We need the upper half of a small drone's folding arm, which holds motor and rotor. Datum: pivot axis at the arm's top face, x along the beam, z up, mm.

- Body: a 5.6 bore above the root; two 0.6 leads leave along its axis. Stops touch the root 5.25 either side of a line from the pivot, 30° toward +y.
- Lower half: meets yours at z -4.6; 1.4 tapping screws at (65.3, -1.6), (65.3, 11.6), (16, 5) reach z -1.8.
- Motor: 7 x 20 can, axis y 5, z -4.6, front face x 66.7; sheds 0.8 W in hover. A rubber cushion in the lower half presses it up into yours and keeps it from turning.
- Rotor axis (76, 5): bush 4.5 x 1.8, underside z -1.65, pushed upward by thrust; gear below, 15.3 across, top z -1.85; hub neck 3.3 across from z 0.45. Blades pass at z 2.1.

A hand pushes 10 N at the rotor, sideways or down. Make 400,000 a year.

This half has to place a motor and a bush exactly to each other, so both seats are moulded into the one piece. It is ABS, with a 0.95 mm top and 1.05 mm sides, and opens downward like a trough, so every rib draws from the mould.

The root carries a 5.5 mm journal with a 3.4 mm bore for the leads. The neck leaves at 30°, 10.5 mm wide, to suit the stops, then bends into a straight beam.

Two half-round cradles of 7.04 mm hold the can, and ribs at its ends fix it lengthwise. Three slots above it let the rotor's air reach it.

The bush enters from below between six crush ribs, 4.44 mm across, and thrust presses it on a shoulder round a 3.8 mm hole. That hole clears the hub neck by 0.25 mm all round. The highest point, a collar there, is at z 1.8, under the blades. Three posts are cored 1.1 mm for the screws.

The part in FreeCAD (millimetres):

```python
"""Arm B."""

import math
import FreeCAD as App
import Part
from FreeCAD import Vector

ARM_WALL = 0.95
ARM_SIDE = 1.05
DRAFT, RIB_DRAFT = 1.0, 0.6
GAP, LEAD_IN = 0.1, 0.3
PILOT_D = 1.1
BOSS_D = 3.2
FLANGE = 1.2
SHORT_SCREW = 4
JOURNAL_D = 5.5
JOURNAL_BORE = 3.4
JOURNAL_H = 1.6
ARM_L = 76
ARM_W = 10.5
NECK_L, NECK_ANGLE, NECK_BLEND = 10, 30, 7
BEAM_Y = NECK_L * math.sin(math.radians(NECK_ANGLE))
BEND_X = NECK_L * math.cos(math.radians(NECK_ANGLE))
ARM_SEAM, ARM_EDGE = -4.6, 0.4
POD_R = 10.2
POD_TOP = 0.5
DISC_R = 8.5
DISC_TOP = 1.3
COLLAR_R = 3.1
COLLAR_TOP = 1.8
VENTS, VENT_L, VENT_W = (14, 18, 22), 7.4, 1.3
DIMPLES, DIMPLE_L, DIMPLE_W, DIMPLE_DEEP, DIMPLE_ANGLE = (35, 44), 9.6, 2.6, 0.4, 130
POD_SCREWS = [(ARM_L - 10.7, BEAM_Y + side * 6.6) for side in (-1, 1)]
POD_WEB_D, POD_WEB_H, POD_WEB_ANGLE = 2.4, 2.2, 45
ROOT_SCREW = (16, BEAM_Y)
ROTOR = (ARM_L, BEAM_Y)
MOTOR_L = 20
MOTOR_NOSE = ARM_L - 9.3
CRADLES, CRADLE_D, CRADLE_T = (ARM_L - 12, ARM_L - 26.5), 7.04, 1.2
BUSH_L = 1.8
BUSH_SEAT = 4.56
BUSH_BOSS = 7
CRUSH_RIBS, CRUSH_RIB_W, CRUSH_BORE = 6, 0.2, 4.44  # ribs in the seat grip the bush and flatten, so that the boss is hardly stretched; the spindle traps it there
UPPER_BUSH_Z = -1.65
CARRIER_D = 3.2

Z = Vector(0, 0, 1)


def sin(degrees):
    return math.sin(math.radians(degrees))


def cos(degrees):
    return math.cos(math.radians(degrees))


def tan(degrees):
    return math.tan(math.radians(degrees))


def post(at, d, z0, z1, angle=RIB_DRAFT, seam=0):
    """A round post or cored hole, d across at z0 and narrowing toward z1; its seam edge is turned to the seam angle."""
    base, way, length = Vector(*at, z0), Vector(0, 0, z1 - z0), abs(z1 - z0)
    if angle:
        solid = Part.makeCone(d / 2, d / 2 - length * tan(angle), length, base, way)
    else:
        solid = Part.makeCylinder(d / 2, length, base, way)
    return solid.rotated(base, Z, seam) if seam else solid


def lead_in(at, d, mouth, way, size=LEAD_IN):
    """The chamfer of a bore that runs from its mouth along way in z."""
    return post(at, d + 2 * size, mouth, mouth + way * (size + GAP), 45)


def web(a, b, width, z0, z1):
    """A rib with round ends from a to b, narrowing toward z1."""
    dx, dy = b[0] - a[0], b[1] - a[1]
    middle = (a[0] + dx / 2, a[1] + dy / 2)
    return slot(middle, math.hypot(dx, dy) + width, width, math.degrees(math.atan2(dy, dx)), z0, z1, RIB_DRAFT)


def rib(xs, ys, z0, z1, angle=RIB_DRAFT):
    """A rib or pocket between xs and ys at z0, narrowing toward z1."""
    outlines = []
    for z, inset in ((z0, 0), (z1, abs(z1 - z0) * tan(angle))):
        x0, x1 = xs[0] + inset, xs[1] - inset
        y0, y1 = ys[0] + inset, ys[1] - inset
        outlines.append(Part.makePolygon([Vector(x0, y0, z), Vector(x1, y0, z), Vector(x1, y1, z), Vector(x0, y1, z), Vector(x0, y0, z)]))
    return Part.makeLoft(outlines, True, True)


def slot(at, length, width, turn, z0, z1, angle=0):
    """A slot with round ends at z0, narrowing by the angle toward z1."""
    half = (length - width) / 2
    r0, r1 = width / 2, width / 2 - abs(z1 - z0) * tan(angle)
    (low, r_low), (high, r_high) = sorted([(z0, r0), (z1, r1)])
    # Drawn along y: a straight bar between two half rounds
    centre = Vector(0, half, low)
    if angle:
        end = Part.makeCone(r_low, r_high, high - low, centre, Z, 180)
    else:
        end = Part.makeCylinder(r_low, high - low, centre, Z, 180)
    profile = Part.makePolygon([
        Vector(r_low, -half, low),
        Vector(-r_low, -half, low),
        Vector(-r_high, -half, high),
        Vector(r_high, -half, high),
        Vector(r_low, -half, low),
    ])
    bar = Part.Face(profile).extrude(Vector(0, 2 * half, 0))
    solid = bar.multiFuse([end, end.rotated(Vector(), Z, 180)]).removeSplitter()
    return solid.rotated(Vector(), Z, turn - 90).translated(Vector(*at, 0))


def arm_plan(z, inset=0):
    """Root drum, neck and beam; the beam ends on the rotor axis."""
    half = ARM_W / 2 - inset
    sides = []
    for s in (1, -1):
        radius = NECK_BLEND - s * inset
        run = radius * tan(NECK_ANGLE / 2)
        start = Vector(-s * half * sin(NECK_ANGLE), s * half * cos(NECK_ANGLE), z)
        corner = Vector(BEND_X - s * half * tan(NECK_ANGLE / 2), BEAM_Y + s * half, z)
        bend_start = corner - Vector(run * cos(NECK_ANGLE), run * sin(NECK_ANGLE), 0)
        bend_end = corner + Vector(run, 0, 0)
        bend_middle = bend_end + Vector(-radius * sin(NECK_ANGLE / 2), radius * (cos(NECK_ANGLE / 2) - 1), 0)
        sides.append((start, bend_start, bend_middle, bend_end, Vector(ARM_L, BEAM_Y + s * half, z)))
    left, right = sides
    root = Vector(-half * cos(NECK_ANGLE), -half * sin(NECK_ANGLE), z)
    curves = [
        Part.LineSegment(left[0], left[1]),
        Part.Arc(left[1], left[2], left[3]),
        Part.LineSegment(left[3], left[4]),
        Part.LineSegment(left[4], right[4]),
        Part.LineSegment(right[4], right[3]),
        Part.Arc(right[3], right[2], right[1]),
        Part.LineSegment(right[1], right[0]),
        Part.Arc(right[0], root, left[0]),
    ]
    return Part.Wire([curve.toShape() for curve in curves])


def arm_body(inset=0):
    """The arm above its seam, or what lies inset inside it."""
    side = inset * ARM_SIDE / ARM_WALL
    top = -inset
    top_inset = side + (top - ARM_SEAM) * tan(DRAFT)
    plans = [arm_plan(ARM_SEAM, side)]
    if not inset:
        # The chamfer along the top edge
        edge_z = top - ARM_EDGE * cos(DRAFT)
        plans.append(arm_plan(edge_z, (edge_z - ARM_SEAM) * tan(DRAFT)))
        top_inset += ARM_EDGE
    plans.append(arm_plan(top, top_inset))
    beam = Part.makeLoft(plans, True, True)
    pod = post(ROTOR, 2 * (POD_R - side), ARM_SEAM, POD_TOP - side, DRAFT, seam=180)
    if not inset:
        pod = pod.makeFillet(0.7, [e for e in pod.Edges if e.CenterOfMass.z > POD_TOP - 0.01])
    disc = post(ROTOR, 2 * (DISC_R - side), POD_TOP - side, DISC_TOP - side, 20)
    return pod.multiFuse([disc, beam]).removeSplitter()


def motor_ribs(z0, z1):
    """Two cradles and two end stops for the motor, from the wall at z0 to the seam at z1."""
    ys = (BEAM_Y - ARM_W / 2 + 0.5, BEAM_Y + ARM_W / 2 - 0.5)
    seats = [(x, CRADLE_D) for x in CRADLES] + [(MOTOR_NOSE + CRADLE_T / 2 + 0.02, 4.4), (MOTOR_NOSE - MOTOR_L - CRADLE_T / 2 - 0.05, 5)]
    ribs = []
    for x, bore in seats:
        rod = Part.makeCylinder(bore / 2, CRADLE_T + 2 * GAP, Vector(x + CRADLE_T / 2 + GAP, BEAM_Y, ARM_SEAM), Vector(-1, 0, 0))
        ribs.append(rib((x - CRADLE_T / 2, x + CRADLE_T / 2), ys, z0, z1).cut(rod))
    return ribs


def bush_seat(z, mouth, way):
    """The room for a bush that stands on z, less its crush ribs; the lead-in runs from the mouth along way."""
    centre = Vector(*ROTOR, z)
    crush_rib = Part.makeBox(1, CRUSH_RIB_W, BUSH_L, centre + Vector(BUSH_SEAT / 2 - 0.5, -CRUSH_RIB_W / 2, 0))
    seat = Part.makeCylinder(BUSH_SEAT / 2, BUSH_L, centre)
    seat = seat.cut([crush_rib.rotated(centre, Z, i * 360 / CRUSH_RIBS) for i in range(CRUSH_RIBS)])
    seat = seat.rotated(centre, Z, 30)
    seat = seat.fuse(Part.makeCylinder(CRUSH_BORE / 2, BUSH_L, centre)).removeSplitter()
    return [seat, lead_in(ROTOR, BUSH_SEAT - GAP / 2, mouth, way)]


def pod_webs(z1, grown=0):
    """The webs between the pod and its two screw bosses, from the seam to z1."""
    return [web(at, (ARM_L - POD_R * cos(POD_WEB_ANGLE), BEAM_Y + side * POD_R * sin(POD_WEB_ANGLE)), POD_WEB_D + grown, ARM_SEAM, z1) for side, at in zip((-1, 1), POD_SCREWS)]


def make_arm_b():
    dimples = [((ARM_L - x, BEAM_Y), DIMPLE_ANGLE) for x in DIMPLES]
    boss_top = -0.3
    bosses = []
    for side, at in zip((-1, 1), POD_SCREWS):
        boss = post(at, BOSS_D + 0.2, ARM_SEAM, boss_top, seam=-side * 90)
        bosses.append(boss.makeFillet(0.7, [e for e in boss.Edges if e.CenterOfMass.z > boss_top - 0.01]))
    journal = post((0, 0), JOURNAL_D, 0, JOURNAL_H, 0)
    journal = journal.makeChamfer(0.25, [e for e in journal.Edges if e.CenterOfMass.z > JOURNAL_H - 0.01])
    collar = post(ROTOR, 2 * COLLAR_R, DISC_TOP, COLLAR_TOP, 20)

    arm = arm_body().multiFuse([*bosses, *pod_webs(ARM_SEAM + POD_WEB_H, -2 * GAP), collar, journal]).removeSplitter()
    arm = arm.cut(arm_body(ARM_WALL))
    # Motor seat, bush seat and screw bosses
    arm = arm.multiFuse(motor_ribs(-2 * GAP, ARM_SEAM)).removeSplitter()
    arm = arm.fuse(post(ROTOR, BUSH_BOSS, DISC_TOP - ARM_WALL / 2, UPPER_BUSH_Z + GAP)).removeSplitter()
    arm = arm.cut(bush_seat(UPPER_BUSH_Z, UPPER_BUSH_Z + GAP, 1))
    arm = arm.cut(post(ROTOR, CARRIER_D + 0.6, UPPER_BUSH_Z, COLLAR_TOP, 0))
    arm = arm.fuse(post(ROOT_SCREW, BOSS_D + 0.1, -ARM_WALL / 2, ARM_SEAM)).removeSplitter()
    arm = arm.cut([post(at, PILOT_D, ARM_SEAM, ARM_SEAM + SHORT_SCREW - FLANGE + 0.55, 0) for at in (*POD_SCREWS, ROOT_SCREW)])
    arm = arm.cut(post((0, 0), JOURNAL_BORE, -ARM_WALL, JOURNAL_H, 0))
    # Vents over the motor, and two slanted dimples with the wall following them
    arm = arm.cut([slot((ARM_L - x, BEAM_Y), VENT_L, VENT_W, 90, 0, -ARM_WALL - GAP) for x in VENTS])
    arm = arm.multiFuse([slot(at, DIMPLE_L + 0.9, DIMPLE_W + 0.9, angle, -ARM_WALL / 2, -ARM_SIDE - DIMPLE_DEEP, 10) for at, angle in dimples]).removeSplitter()
    arm = arm.cut([slot(at, DIMPLE_L, DIMPLE_W, angle, 0, -DIMPLE_DEEP, 25) for at, angle in dimples])
    return arm.removeSplitter()


result = make_arm_b()
Part.show(result)
```
